A small gearmotor has to drive a brick-system gear, whose hub is 7.8 mm long and takes a cross axle 4.8 mm across with 1.85 mm arms. The four corners between the arms of its bore are rounded to 0.7 mm, which leaves 3.27 mm across them. Measured from the gearbox's face, the motor's steel shaft is 6 mm long and 3.0 mm across, with a flat that leaves 2.5 mm from 0.8 mm outward. A cover's wall stands from 0.2 to 1.5 mm, with a slot 5.8 mm wide round the shaft. The gear's teeth, 3.8 mm wide in the middle of its hub, must overlap by at least 3 mm with a pinion whose teeth lie from 3.5 to 8.9 mm. Stall torque is 62 mN m, with 5.5 N on the teeth. The piece stays on the shaft for good, while children pull the gear off and on; 30,000 a year.

The shaft is too short to carry the gear alone, so the piece grips it first and then continues as a cross stub.

A closed hub, 5.4 mm across and 2.8 mm long, passes the cover's slot with 0.2 mm on each side and keys on the flat. It seats where the flat begins, at 0.8 mm. A 7.6 mm flange outside the cover stops the gear at 3.6 mm. The gear's teeth then lie from 5.6 to 9.4 mm and overlap the pinion's by 3.3 mm.

The stub is 7.8 mm long, the gear hub's full length. The shaft's bore runs 2.4 mm into it, where the shaft shows between the arms; the outer 5.4 mm is solid, so the arms are tied together at their ends. The bare shaft, 3.0 mm across, passes the rounded corners of the gear's bore with 0.13 mm on each side.

PA6 is tough in such thin arms and takes cyanoacrylate, which acetal hardly does. The bore has 0.03 mm of room for the bond. The piece is injection moulded on its side, and a slide forms the flatted bore.

The model, in CadQuery:

```python
"""Adapter. Turns the motor's flatted shaft into a cross stub. A closed hub keys on the flat; the shaft's end shows between the arms, whose outer two thirds are solid.
z = 0 is the hub's inner end, 0.8 mm outside the gearbox's face; the stub points up."""

import math

import cadquery as cq

PITCH = 8
PLAY = 0.2  # between neighbouring bricks
AXLE_D, AXLE_ARM, AXLE_END_R = 4.8, 1.85, 0.8
SHAFT_D, SHAFT_FLAT, SHAFT_L, SHAFT_ROUND_L = 3, 2.5, 6, 0.8
MOTOR_X = 13.8  # the gearbox's front face, from the middle of the motor's housing; it cancels out in the bore's length
ADAPTER_X = MOTOR_X + SHAFT_ROUND_L  # it seats on the end of the shaft's flat
ADAPTER_NECK_D, ADAPTER_HUB_L, ADAPTER_FLANGE_D, ADAPTER_FLANGE_L = 5.4, 2.8, 7.6, 1.8
BOND_PLAY = 0.03  # between adapter and shaft


def span(studs):
    return studs * PITCH - PLAY


def cross_bar(length):
    """A cross axle from z = 0 up, rounded at its top."""
    cross = (
        cq.Workplane("XY")
        .rect(2 * AXLE_D, AXLE_ARM)
        .extrude(length)
        .union(cq.Workplane("XY").rect(AXLE_ARM, 2 * AXLE_D).extrude(length))
    )
    return (
        cq.Workplane("XY")
        .circle(AXLE_D / 2)
        .extrude(length)
        .faces(">Z")
        .edges()
        .fillet(AXLE_END_R)
        .intersect(cross)
    )


def adapter_bore():
    r = (SHAFT_D + BOND_PLAY) / 2
    x = SHAFT_FLAT + BOND_PLAY - r
    y = math.sqrt(r**2 - x**2)
    return (
        cq.Workplane("XY")
        .moveTo(x, -y)
        .lineTo(x, y)
        .threePointArc((-r, 0), (x, -y))
        .close()
        .extrude(MOTOR_X + SHAFT_L - ADAPTER_X)
    )


result = (
    cq.Workplane("XY")
    .circle(ADAPTER_NECK_D / 2)
    .extrude(ADAPTER_HUB_L)
    .union(
        cq.Workplane("XY", origin=(0, 0, ADAPTER_HUB_L))
        .circle(ADAPTER_FLANGE_D / 2)
        .extrude(-ADAPTER_FLANGE_L)
    )
    .union(cross_bar(span(1)).translate((0, 0, ADAPTER_HUB_L)))
    .cut(adapter_bore())
)
```
